- Holds an 80 mm fan in a server's rear bay, houses its plug and guards its outlet. 100,000 a year.
- Datum: fan axis at the inlet face; mm aft and up.
- Fan: 80 × 80 × 38, slid in sideways. Four 5 mm countersunk screws on a 71.5 square enter from the front; 1.6 thick guard eyes lie between carrier and fan.
- Bay: ledge 43.5 below, ending 21 aft, two 12 square holes 44 apart, centres 9.2 aft. Bays at 82 pitch.
- Plug: centre 50 up, ears 9.7 to 12 aft. Its 4.2 guide pins, 29.4 apart, float 0.5 each way.
- Latch cap: pushed on from behind; inside 70 wide and 59.3 up. Catch windows in walls 20.5 either side, front edges 22 aft; stop ribs 24 aft. Two tabs, 17 to 23.3 either side and 54.4 to 56.4 up, reach forward to 1.2 aft. Pull 50 N.
- A 12 mm finger must not reach the blades, which end 27.4 aft.
- Air 60 °C; UL 94 V-0.

One injection moulding in PC-ABS V0 does all these jobs. It is drawn along the fan's axis, with slides for the side windows through which the fan enters.

The fan has 0.3 mm of play below and behind at mid-width, and the draft opens this toward the side windows. The screw pads are 2.4 mm thick at the screws and leave 1.6 mm for the guard eyes. Pegs of two crossed 3 mm ribs fill the ledge holes without a thick lump that would sink.

The finger scoop lies behind the ledge, which ends 21 aft and is open only at the two peg holes. At the height of the ledge's top the scoop starts 22.2 aft, 1.2 mm clear of the ledge. Set 11 mm further forward, it would hang 5.1 mm below the ledge's top at the ledge's end, and the carrier could not seat.

The hood's bulkhead has 5.2 mm slots, which give the 4.2 mm pins their float. Behind it stand two snap arms, 2.4 mm thick and tied to the side walls by gussets. Their barbs lean 12°, so that a pull on the cap draws them in.

The rear grille is a disc, a ring and swept 1.8 mm vanes. Its corner openings pass a 13 mm circle. That favours flow, and leaves the finger test to be done with the fan in place.

CAD program (CadQuery, mm):

```python
"""Carrier."""

from math import radians, tan
import cadquery as cq

AXIS_HEIGHT = 51
DRAFT = 0.6
WALL = 2
FAN = 80
HOLE_PITCH = 71.5
WIRE = 1.6
SCREW_HOLE = 5.2
SINK_D = 7
HALF = FAN / 2
BAY_Y, BAY_TOP, BAY_Z, FLOOR_Y, RAIL_Y, SHOULDER_Y, FOOT_Y = 40.3, 40.8, 38.3, -42.3, 42.5, 50, -47.3
PAD_Z, PAD_X, PAD_TOP, FLOOR_FRONT = -4, 31, 43.3, 3.5
CHEEK_X, CHEEK_Z, CHEEK_CROWN, CHEEK_CORNER, FOOT_Z = 37.4, 45.6, 47.7, 5, 22
CHEEK_TOP = 49.3
HOOD_X, HOOD_Y, HOOD_CORNER, HOOD_WALL, HOOD_END, ROOF_SLOPE = 34.8, 59.2, 3, 2.3, 24, 1.6
GATE_X, ROOF_X, BULKHEAD_Y, BULKHEAD_Z = 10.3, 25.5, 44.7, (7.4, 9.6)
ARM_X, ARM_Y, BARB_Y, BARB, BARB_L, HOOK = (20.9, 23.3), (46.2, 53.2), (49.7, 53.2), 1.4, 3.5, 12
GUSSET_T, GUSSET_Z, LEAD_SLOT_Y, LEAD_SLOT_Z = 1.5, (1.5, 12), 44.5, 32.5
PLATE_Z, RIM, RIM_CORNER, RIM_Z, RIB = 40.2, 38.3, 11, 42.8, 1.8
DISC_R, DISC_Z, GRILLE_RING_R, VANES = 19.7, 46.6, 31, 4
LONG_VANE, SHORT_VANE = ((7, 17.3), (-14, 26.5), (-36, 32.3)), ((20.5, 23.2), (13, 30.5), (5, 38.3))
PEG_AT, PEG_W, PEG_TIP, PEG_RIB, PEG_KNEE = (22, 9.2), 11, 5.5, 3, -46
SCOOP_R, SCOOP_AT, SCOOP_Z = 22, (0, -27.2, 37), 35.5
SKID_X, SKID_W, SKID_Y = 32, 3, -43.3
WINDOW_Z = 22
TAB_X = (17, 23.3)
TAB_Y = (54.4, 56.4)
PLUG_Y = 50
PIN_X = 14.7
PIN_D = 4.2
FLOAT = 0.5


def level(z):
    return cq.Workplane("XY", origin=(0, 0, z))


def corners(xs, ys):
    """A rectangle between two pairs of coordinates, for polyline."""
    return [(xs[0], ys[0]), (xs[1], ys[0]), (xs[1], ys[1]), (xs[0], ys[1])]


def rise(length, angle=DRAFT):
    return length * tan(radians(angle))


def turned(*profile):
    """A solid of revolution about Z from (radius, z) corners."""
    return cq.Workplane("XZ").polyline(profile).close().revolve(360, (0, 0, 0), (0, 1, 0))


def block(xs, ys, zs):
    sizes = [max(s) - min(s) for s in (xs, ys, zs)]
    return cq.Workplane("XY", origin=(min(xs), min(ys), min(zs))).box(*sizes, centered=False)


def prism(z, xs, ys, height, taper=0):
    """A rectangle on level z, extruded upwards with draft."""
    if taper < 0:
        # Drawn from its wide upper end, which keeps the corners sharp
        grow = rise(height, -taper)
        wide_x = (xs[0] - grow, xs[1] + grow)
        wide_y = (ys[0] - grow, ys[1] + grow)
        top = cq.Workplane("YX", origin=(0, 0, z + height))
        return top.polyline(corners(wide_y, wide_x)).close().extrude(height, taper=-taper)
    return level(z).polyline(corners(xs, ys)).close().extrude(height, taper=taper)


def rounded(z, width, radius, height, taper):
    """A square with round corners on level z, extruded upwards with draft."""
    square = cq.Sketch().rect(width, width).vertices().fillet(radius)
    return level(z).placeSketch(square).extrude(height, taper=taper)


def fan_bay():
    """The room for fan and guard eyes, open to both sides."""
    low = rise(HOLE_PITCH / 2) - WIRE
    width, height = BAY_Y + BAY_TOP, BAY_Z - low
    grow = 2 * rise(HALF + 1)
    half = (
        cq.Workplane("YZ")
        .center((BAY_TOP - BAY_Y) / 2, (low + BAY_Z) / 2)
        .rect(width, height)
        .workplane(offset=HALF + 1)
        .rect(width + grow, height + grow)
        .loft(ruled=True)
    )
    return half.union(half.mirror("YZ"))


def lead_slot():
    """The fan slides in from -X, and its leads pass under the shoulder on that side"""
    points = corners((LEAD_SLOT_Z, BAY_Z), (BAY_Y, LEAD_SLOT_Y))
    mouth = cq.Sketch().polygon([*points, points[0]]).vertices(">Y").fillet(1.5)
    return (
        cq.Workplane("ZY", origin=(-PAD_X, 0, 0))
        .placeSketch(mouth)
        .extrude(HALF + 1 - PAD_X, taper=-DRAFT)
    )


def rear_grille():
    """A hollow disc on swept vanes, a ring and a rim."""
    base = BAY_Z - 0.2
    inner, outer = GRILLE_RING_R - RIB / 2, GRILLE_RING_R + RIB / 2
    grille = turned((inner, base), (outer, base), (outer - 0.1, RIM_Z), (inner + 0.1, RIM_Z))
    crown = turned((0, base), (52, base), (52, RIM_Z - 0.8), (DISC_R, DISC_Z), (0, DISC_Z))
    for (start, middle, end), top in ((LONG_VANE, DISC_Z), (SHORT_VANE, RIM_Z)):
        sections = [
            level(z).moveTo(*start).threePointArc(middle, end).offset2D(width / 2).val()
            for z, width in ((base, RIB), (top, RIB - 2 * rise(top - base, 1)))
        ]
        vane = cq.Workplane(obj=cq.Solid.makeLoft(sections)).intersect(crown)
        for k in range(VANES):
            grille = grille.union(vane.rotate((0, 0, 0), (0, 0, 1), k * 360 / VANES))
    disc = turned((0, base), (DISC_R + 0.2, base), (DISC_R, DISC_Z), (0, DISC_Z)).edges(">Z").fillet(0.8)
    grille = grille.union(disc).cut(disc_hollow())
    rim = (
        prism(base, (-CHEEK_X - 1, CHEEK_X + 1), (FLOOR_Y, RAIL_Y), PLATE_Z - base)
        .union(rounded(base, 2 * RIM + RIB, RIM_CORNER + RIB, RIM_Z - base, 1))
        .cut(rounded(base, 2 * RIM - RIB, RIM_CORNER, RIM_Z - base, -1))
    )
    return grille.union(rim)


def disc_hollow():
    return turned((0, BAY_Z - 1), (DISC_R - RIB + 0.2, BAY_Z - 1), (DISC_R - RIB, DISC_Z - WALL), (0, DISC_Z - WALL))


def hood_room():
    return prism(0, (HOOD_WALL - HOOD_X, HOOD_X - HOOD_WALL), (BAY_Y - 3, HOOD_Y - HOOD_WALL), BAY_Z + 1, 1)


front, back = BULKHEAD_Z

# Shoulder and hood
carrier = (
    cq.Workplane("YZ")
    .polyline([(BAY_Y - 1, 0), (SHOULDER_Y, 0), (CHEEK_TOP, BAY_Z), (BAY_Y - 1, BAY_Z)])
    .close()
    .extrude(HALF)
    .cut(prism(WALL, (-CHEEK_X, CHEEK_X), (RAIL_Y + rise(BAY_Z), 70), CHEEK_Z, -DRAFT))
)
hood_points = corners((-HOOD_X, HOOD_X), (BAY_Y, HOOD_Y))
hood = cq.Sketch().polygon([*hood_points, hood_points[0]]).vertices(">Y").fillet(HOOD_CORNER)
carrier = carrier.union(level(0).placeSketch(hood).extrude(HOOD_END, taper=ROOF_SLOPE)).cut(hood_room())
gate = (
    cq.Workplane("ZX", origin=(0, TAB_Y[0], 0))
    .polyline([(0, 0), (0, GATE_X), (back, GATE_X + 0.1), (back, ROOF_X), (HOOD_END, ROOF_X + 0.3), (HOOD_END, 0)])
    .close()
    .extrude(10)
)
carrier = carrier.cut(gate)
# Behind the bulkhead the hood's draft runs the other way
wall = HOOD_WALL + rise(back, 1)
carrier = carrier.cut(prism(back, (0, HOOD_X - wall), (RAIL_Y + 0.3, HOOD_Y - wall), HOOD_END - back, -DRAFT))

# Bulkhead on roof and side wall, with a slot in which a guide pin floats and a window for the cap's tab
thickness = back - front
pin_slot = PIN_D + 2 * FLOAT
bulkhead = (
    prism(front, (GATE_X + 0.1, HOOD_X - 1.5), (BULKHEAD_Y, HOOD_Y - 1), thickness)
    .edges("|Z").edges("<X").edges("<Y")
    .fillet(1.5)
    .cut(level(front).center(0, PLUG_Y).slot2D(2 * PIN_X + pin_slot, pin_slot).extrude(thickness))
    .cut(prism(front, (TAB_X[0] - 0.3, TAB_X[1] + 0.3), (TAB_Y[0] - 0.2, HOOD_Y - HOOD_WALL + 0.2), thickness))
    .cut(prism(front, (ARM_X[0] - 2, ARM_X[0]), BARB_Y, thickness))
)
carrier = carrier.union(bulkhead)

# Snap arm for the cap's window; its barb is hooked, so that a pull draws it in
catch = WINDOW_Z + 0.1
arm = (
    cq.Workplane("ZX", origin=(0, ARM_Y[0], 0))
    .polyline([
        (back, ARM_X[0]), (catch + rise(BARB - 0.15, HOOK), ARM_X[0] - 0.15), (catch, ARM_X[0] - BARB),
        (catch + 0.5, ARM_X[0] - BARB + 0.02), (catch + BARB_L, ARM_X[0] + 0.3),
        (catch + BARB_L, ARM_X[1] - 0.2), (back, ARM_X[1]),
    ])
    .close()
    .extrude(ARM_Y[1] - ARM_Y[0])
    .intersect(prism(back, (0, HALF), ARM_Y, catch, DRAFT))
    .cut(prism(back, (0, ARM_X[0]), (BULKHEAD_Y, BARB_Y[0]), catch, -DRAFT))
)
carrier = carrier.union(arm)

# Two gussets tie the arm's root to the side wall
root, side = ARM_X[1] - 0.5, HOOD_X - 1.5
slope = (
    cq.Workplane("ZX")
    .polyline([(back, root), (back + GUSSET_Z[0], root), (back + GUSSET_Z[1], side), (back, side)])
    .close()
    .extrude(HOOD_Y)
)
for y in (ARM_Y[0], ARM_Y[1] - GUSSET_T):
    gusset = prism(back, (0, HALF), (y, y + GUSSET_T), HOOD_END - back, DRAFT)
    carrier = carrier.union(gusset.intersect(slope))

# Cheek with its crowned edge, and the foot under the floor
cheek = (
    cq.Workplane("YZ", origin=(CHEEK_X, 0, 0))
    .moveTo(FOOT_Y, CHEEK_Z)
    .lineTo(FOOT_Y, BAY_Z)
    .lineTo(CHEEK_TOP, BAY_Z)
    .lineTo(CHEEK_TOP, CHEEK_Z)
    .threePointArc(((FOOT_Y + CHEEK_TOP) / 2, CHEEK_CROWN), (FOOT_Y, CHEEK_Z))
    .close()
    .extrude(HALF - CHEEK_X)
    .edges("|X").edges(">Z")
    .fillet(CHEEK_CORNER)
    .cut(prism(WALL, (-CHEEK_X, CHEEK_X), (-60, 60), CHEEK_CROWN, -DRAFT))
)
cheek = cheek.edges().filter(lambda e: e.Center().z > RIM_Z and e.Length() > CHEEK_CORNER).fillet(0.7)
foot = (
    cq.Workplane("XZ", origin=(0, FLOOR_Y + 0.5, 0))
    .polyline(corners((CHEEK_X - 0.3, CHEEK_X + 1.4), (FOOT_Z, PLATE_Z)))
    .close()
    .extrude(FLOOR_Y + 0.5 - FOOT_Y, taper=DRAFT)
)
carrier = carrier.union(cheek).union(foot)

# Floor with its skid, and the two screw pads
floor = (
    cq.Workplane("YZ")
    .polyline([(-BAY_Y, FLOOR_FRONT), (-BAY_Y, PLATE_Z), (FLOOR_Y, PLATE_Z), (FLOOR_Y - 0.4, FLOOR_FRONT)])
    .close()
    .extrude(HALF)
)
lower_pad = (
    cq.Workplane("YZ", origin=(PAD_X, 0, 0))
    .polyline(corners((FLOOR_Y - 0.4, -PAD_X), (PAD_Z, FLOOR_FRONT)))
    .close()
    .extrude(HALF - PAD_X)
    .edges("|X").edges("<Z").edges("<Y")
    .fillet(1)
)
upper_pad = (
    cq.Workplane("YZ", origin=(PAD_X, 0, 0))
    .polyline([(PAD_X, PAD_Z), (PAD_TOP, PAD_Z), (PAD_TOP + 0.1, 0), (PAD_X, 0)])
    .close()
    .extrude(HALF - PAD_X)
    .edges("|X").edges("<Z").edges(">Y")
    .fillet(3)
)
carrier = carrier.union(floor).union(lower_pad).union(upper_pad).cut(fan_bay())
# The upper pads are necked to clear the hood's core
neck = HOOD_X - HOOD_WALL + 0.05
carrier = carrier.cut(
    cq.Workplane("XY")
    .polyline([(PAD_X, BAY_Y - 3), (neck, BAY_Y), (neck, SHOULDER_Y), (PAD_X, SHOULDER_Y)])
    .close()
    .extrude(PAD_Z)
)
carrier = (
    carrier.edges("|Z")
    .filter(lambda e: abs(e.Center().x - PAD_X) + abs(abs(e.Center().y) - PAD_X) < 0.01)
    .fillet(HOLE_PITCH / 2 - PAD_X)
)
pad_face = cq.Workplane(cq.Plane(origin=(0, 0, PAD_Z), xDir=(1, 0, 0), normal=(0, 0, -1)))
carrier = (
    carrier.copyWorkplane(pad_face)
    .pushPoints([(HOLE_PITCH / 2, HOLE_PITCH / 2), (HOLE_PITCH / 2, -HOLE_PITCH / 2)])
    .cskHole(SCREW_HOLE, SINK_D, 90, depth=-PAD_Z)
)
carrier = carrier.union(
    block((SKID_X - SKID_W / 2 + 0.6, SKID_X + SKID_W / 2), (SKID_Y, FLOOR_Y), (PAD_Z + 1, FOOT_Z))
)

# Peg of two crossed ribs, and finger scoop, which starts behind the ledge's end
peg_side = [(PEG_W / 2, FLOOR_Y), (PEG_W / 2 - 0.1, PEG_KNEE), (PEG_TIP / 2, -AXIS_HEIGHT)]
peg_outline = peg_side + [(-x, y) for x, y in reversed(peg_side)]
for plane in ("XY", "ZY"):
    carrier = carrier.union(
        cq.Workplane(plane, origin=(PEG_AT[0], 0, PEG_AT[1]))
        .polyline(peg_outline)
        .close()
        .extrude(PEG_RIB / 2, both=True)
    )
scoop = (
    cq.Workplane("XY", origin=SCOOP_AT)
    .sphere(SCOOP_R)
    .cut(cq.Workplane("XY", origin=SCOOP_AT).sphere(SCOOP_R - WALL))
    .intersect(block((0, HALF), (-AXIS_HEIGHT, FLOOR_Y + 0.5), (0, SCOOP_Z)))
)
carrier = carrier.union(scoop)

carrier = carrier.intersect(block((0, FAN), (-FAN, FAN), (-FAN, FAN)))
carrier = carrier.union(carrier.mirror("YZ"))
carrier = carrier.union(rear_grille().cut(fan_bay()))
carrier = carrier.cut(lead_slot())

result = carrier
```
